Crossed rollers, 4 mm in diameter and 3.9 mm long, run at 45° on a 36 mm circle between a 35 mm hub and a split outer ring, of which this is the rear half; the worst roller presses with 655 N. With z = 0 at the 55 mm joint face to the front half, the roller centres lie at z = 1.2, the front half's 43.99 mm spigot ends at z = 0.9 and a 42.5 x 0.8 mm O-ring lies against its end, and the housing meets the ring at z = 7.2 with a 40.99 mm spigot 2 mm high, round which lies a 41 x 1 mm O-ring. Twelve M3 screws pass through on a 49 mm circle (22.5° steps from 0°, every fourth omitted), as do M2 screws at 157.5° and 337.5°, and 3 mm dowels on the same circle reach 5.5 mm into the ring from the housing at 67.5° and 247.5°; the yearly need is 20,000.

A 655 N roller on a 2.87 mm contact line gives about 2.0 GPa, so the ring is 100Cr6 hardened to 60 HRC. A forged ring saves boring out a solid bar. Holes are drilled before hardening; the raceway, both pilot bores and both faces are ground after it.

The raceway is a 45° cone that opens toward the joint, where the rollers are loaded. It ends in a 37 mm land, 1 mm clear of the hub all round.

The front recess is 44 mm wide and 1.5 mm deep. That leaves 0.6 mm to the front spigot and squeezes the 0.8 mm O-ring by 25%. At the back, a 41 mm socket leaves 0.3 mm beyond the housing's spigot, and a 0.8 mm deep gland squeezes the other O-ring by 20%. The dowel holes are 3.1 mm, because the pilots do the centring.

The part in CadQuery (millimetres):

```python
"""Rear race. The outer race's rear half, piloted to the front half and to the housing; z = 0 is the seam."""

from math import cos, radians, sin, sqrt
import cadquery as cq

SEAM_Y = 9.3
ROLLER_Y = 10.5
HOUSING_Y = 16.5
EDGE = 0.3  # lead-in chamfer
SMALL_EDGE = 0.2
DOWEL_PLAY = 0.1
CLEARANCE = {2: 2.2, 2.5: 2.9, 3: 3.4, 4: 4.5}
BODY_D = 55
SPIGOT_D, SPIGOT_H = 41, 2
SCREW_PCD, SCREW_PLACES = 49, 16
SCREW_ANGLES = [k * 360 / SCREW_PLACES for k in range(SCREW_PLACES) if k % 4 != 3]
SCREW_THREAD = 3
RACE_DOWEL_ANGLES = [k * 360 / SCREW_PLACES for k in (3, 11)]  # they clock the output bearing
RACE_DOWEL_D = 3
RACE_SCREW_ANGLES = [k * 360 / SCREW_PLACES for k in (7, 15)]
RACE_THREAD = 2
ROLLER_PCD = 36
ROLLER_D = 4
VEE = ROLLER_D / sqrt(2)  # from a roller's centre to the root of a 90 degree groove
INNER_LAND_D, OUTER_LAND_D = ROLLER_PCD - 1, ROLLER_PCD + 1
VEE_MOUTH = VEE - (ROLLER_PCD - INNER_LAND_D) / 2  # half a groove's width at the lands
RACE_GAP = 0.6
RACE_GAP_D = ROLLER_PCD + 2 * VEE - RACE_GAP
RACE_PILOT_D = 44
REAR_ROLLER_Z, REAR_RACE_W = ROLLER_Y - SEAM_Y, HOUSING_Y - SEAM_Y
REAR_RECESS_Z = REAR_ROLLER_Z + RACE_GAP / 2
REAR_SOCKET_Z = REAR_RACE_W - SPIGOT_H - 0.3
BODY_GLAND_D, BODY_GLAND_DEPTH = 43.6, 0.8


def on_circle(pcd, angles):
    """Places on a pitch circle."""
    return [(pcd / 2 * cos(radians(a)), pcd / 2 * sin(radians(a))) for a in angles]


def turned(*corners):
    """A turned piece, from its (diameter, z) corners."""
    section = cq.Workplane("XZ").polyline([(d / 2, z) for d, z in corners]).close()
    return section.revolve(360, (0, 0, 0), (0, 1, 0))


def rims(body, *corners):
    """The circular edges at these (diameter, z) corners."""
    return body.edges("%CIRCLE").filter(
        lambda e: any(abs(2 * e.radius() - d) + abs(e.Center().z - z) < 0.001 for d, z in corners))


gland_z = REAR_RACE_W - BODY_GLAND_DEPTH
race = turned(
    (RACE_PILOT_D, 0), (BODY_D, 0), (BODY_D, REAR_RACE_W), (BODY_GLAND_D, REAR_RACE_W),
    (BODY_GLAND_D, gland_z), (SPIGOT_D, gland_z), (SPIGOT_D, REAR_SOCKET_Z), (OUTER_LAND_D, REAR_SOCKET_Z),
    (OUTER_LAND_D, REAR_ROLLER_Z + VEE_MOUTH), (RACE_GAP_D, REAR_RECESS_Z), (RACE_PILOT_D, REAR_RECESS_Z))
race = rims(race, (BODY_D, 0), (BODY_D, REAR_RACE_W), (OUTER_LAND_D, REAR_SOCKET_Z)).chamfer(EDGE)
race = rims(race, (RACE_PILOT_D, 0), (SPIGOT_D, gland_z)).chamfer(SMALL_EDGE)
race = (
    race.copyWorkplane(cq.Workplane("XY", origin=(0, 0, REAR_RACE_W)))
    .pushPoints(on_circle(SCREW_PCD, SCREW_ANGLES)).hole(CLEARANCE[SCREW_THREAD])
    .pushPoints(on_circle(SCREW_PCD, RACE_DOWEL_ANGLES)).hole(RACE_DOWEL_D + DOWEL_PLAY)
    .pushPoints(on_circle(SCREW_PCD, RACE_SCREW_ANGLES)).hole(CLEARANCE[RACE_THREAD])
)

result = race
```
